Please close the open tip of a pallet truck's fork, so that it finds its way into a pallet and carries a sensor that looks ahead.

Measure from the tip and from the fork's top face. The fork is a steel channel, open below, 180 mm wide over its sides. The sides are 6 mm thick and 55 mm deep, and start 100 mm behind the tip. Ahead of them only the 6 mm top plate goes on, narrowing from 172 mm to 96 mm at the tip.

The sensor is a photoelectric barrel, M12 x 1 with 40 mm of thread. It looks straight ahead with its face flush with the tip, and has one locknut behind.

The tip knocks against pallet blocks at up to 0.3 m/s. With the forks down, their top is 85 mm above the floor. Two per truck, so 800 a year.

The top plate already has the wedge's plan, so the nose only has to be a wall under its edge. I bend it from one strip of 5 mm S235, which welds readily to the fork: a 100 mm front and two flanks that run back at 22° until they are 180 mm apart, flush with the fork's sides. Pallet blocks then meet a slope and no step.

The flanks end 98 mm behind the tip on the outside and, as the strip is cut square, 99.9 mm on the inside. That leaves a groove to the fork's sides, 2 mm wide outside and 0.1 mm at its root, for a butt weld, which can be ground flush. The bends have an inside radius of 8 mm.

The strip is 42 mm high. Under the 6 mm plate its lower edge is 48 mm below the fork's top, 7 mm higher than the sides, and 37 mm above the floor with the forks down.

The sensor screws into a thread at mid-height of the front. Five turns in the 5 mm wall and the locknut hold it.

The part in FreeCAD (millimetres):

```python
"""Fork nose."""

import math
import FreeCAD as App
import Part
from FreeCAD import Vector

FORK_W = 180
NOSE_L = 100
NOSE_W = 100
NOSE_T = 5
NOSE_H = 42


def upright_edges(shape, x):
    """The nose's upright edges at this x."""
    return [e for e in shape.Edges
            if abs(e.CenterOfMass.x - x) < 0.01 and abs(e.CenterOfMass.z - NOSE_H / 2) < 0.01]


def make_fork_nose():
    """Its taper runs out flush with the fork's sides; the butt welds there are ground.

    x runs back from the tip, and z up from the nose's lower edge, 48 mm below the fork's top face.
    """
    r = 8  # inside bend radius
    back = NOSE_L - 2
    angle = math.atan2((FORK_W - NOSE_W) / 2, back)  # of each side to the x axis
    dx, dy = NOSE_T * math.sin(angle), NOSE_T * math.cos(angle)
    inner_y = NOSE_W / 2 - dy / (1 + math.sin(angle))

    points = [
        (back, FORK_W / 2), (0, NOSE_W / 2), (0, -NOSE_W / 2), (back, -FORK_W / 2),
        (back + dx, -FORK_W / 2 + dy), (NOSE_T, -inner_y), (NOSE_T, inner_y), (back + dx, FORK_W / 2 - dy),
    ]
    outline = Part.makePolygon([Vector(x, y, 0) for x, y in points + points[:1]])
    nose = Part.Face(outline).extrude(Vector(0, 0, NOSE_H))
    nose = nose.makeFillet(r, upright_edges(nose, NOSE_T))
    nose = nose.makeFillet(r + NOSE_T, upright_edges(nose, 0))

    hole = Part.makeCylinder(12 / 2, NOSE_T + 2, Vector(-1, 0, NOSE_H / 2), Vector(1, 0, 0))
    return nose.cut(hole)


result = make_fork_nose()
Part.show(result)
```
